- Enters the top ply of a cloth stack at 20° to its surface and carries the ply. A wearing part: 2,000 a year, plus spares.
- Datum: the flat floor of its 2.05 mm socket, 14.5 mm deep. A flat-ended M3 screw presses on its side 8.5 mm from the floor.
- It slides in a 2.05 mm guide, 14.6 mm long.
- Its axis crosses the contact face 51.9 mm from the datum when driven out and 61.9 mm when withdrawn. Withdrawn, the point must be hidden; driven out, it must be at least 2 mm deep.
- It must come out forward through the guide.
- Thrust about 30 N; the ply's weight 2 N across it. A knock puts up to 32 N across it where 24 mm is unsupported.
- Abrasive fibres and lint, two shifts a day.

Depth of 2 mm at 20° takes 5.8 mm of needle outside the face, so the length must lie between 57.8 and 61.9 mm. At 60 mm the point goes 2.8 mm deep and hides when withdrawn.

The body is a plain 2 mm cylinder with no head or step, so it slides out through its guide. The worst load is the knock: 32 N at 24 mm bends it to about 980 MPa. Stainless 420, hardened to 53 HRC, bears that, resists the fibres and doesn't stain cloth.

The wire is pointed while soft, then hardened and ground. The point tapers over 11 mm to a 0.2 mm tip, which parts the fibres gradually. The heel is flat, to stand on the socket's floor, with a 0.2 mm chamfer that helps it into the socket.

CAD program (CadQuery, mm):

```python
"""Needle."""

import cadquery as cq

NEEDLE_D, NEEDLE_POINT, NEEDLE_TIP = 2, 11, 0.2
NEEDLE_L, NEEDLE_END = 60, 0.2  # blunt end

r = NEEDLE_D / 2
result = (
    cq.Workplane("XZ")
    .polyline([
        (0, 0),
        (r - NEEDLE_END, 0),
        (r, NEEDLE_END),
        (r, NEEDLE_L - NEEDLE_POINT),
        (NEEDLE_TIP / 2, NEEDLE_L),
        (0, NEEDLE_L),
    ])
    .close()
    .revolve(360, (0, 0, 0), (0, 1, 0))
)
```
